The box of a demonstration hand is made of 3 mm acrylic panels. Some come off for service, and acrylic that thin can't hold a thread in its edge. This part gives each screw its thread at a corner between two panels.

- It stands on one panel and faces the next one; either may be the one that comes off.
- The screw is M3 x 8 and passes through the next panel. Its axis is 5 mm from the surface the part stands on.
- That surface has a through slot, 8.3 mm across the screw and 4.3 mm along it. The slot's middle is 6 mm behind the next panel's inner face.
- The screw may push sideways with 30 N when the hand is knocked.
- The thread must survive repeated opening.
- Six a year.

Repeated opening rules out a thread cut in plastic, so the block takes a brass M3 heat-set insert in a 4 mm hole. The hole runs right through. The screw reaches 5 mm past its panel, beyond the 4 mm insert, and doesn't bottom.

The block is 12 x 10 mm and 8 mm deep, which leaves 3 mm of plastic between the hole and the nearest sides. A tab of 8 x 4 mm, 3 mm long, goes into the slot with 0.15 mm of play a side and is glued.

With the 30 N acting 6 mm from the tab's middle, the tab alone would see 180 / 21.33 = 8.44 MPa in bending.

I print it solid in PLA on its back. The tab is flush with that back, so it lies on the bed and its layers run along the pull.

CAD program (FreeCAD, mm):

```python
"""Screw block. Stands on one panel, with its tab in a slot of it; its face, at z = 0, looks toward the next panel. z is the insert's axis."""

import FreeCAD as App
import Part
from FreeCAD import Vector

LEAD_IN = 0.5  # chamfer round the block's face
SHEET = 3
BLOCK_W, BLOCK_L, BLOCK_H, BLOCK_TAB = 12, 8, 10, (8, 4)  # holds the insert for one M3 panel screw
INSERT_D = 4

block = Part.makeBox(BLOCK_W, BLOCK_H, BLOCK_L, Vector(-BLOCK_W / 2, -BLOCK_H / 2, -BLOCK_L))
block = block.makeChamfer(LEAD_IN, [e for e in block.Edges if e.CenterOfMass.z > -0.01])

tab = Part.makeBox(BLOCK_TAB[0], SHEET, BLOCK_TAB[1], Vector(-BLOCK_TAB[0] / 2, -BLOCK_H / 2 - SHEET, -BLOCK_L))
block = block.fuse(tab).removeSplitter()
tab_end = -BLOCK_H / 2 - SHEET
block = block.makeChamfer(0.3, [e for e in block.Edges if e.CenterOfMass.y < tab_end + 0.01])

hole = Part.makeCylinder(INSERT_D / 2, BLOCK_L, Vector(0, 0, -BLOCK_L))
countersink = Part.makeCone(INSERT_D / 2, INSERT_D / 2 + 0.3, 0.3, Vector(0, 0, -0.3))
block = block.cut(hole).cut(countersink)

result = block
Part.show(result)
```
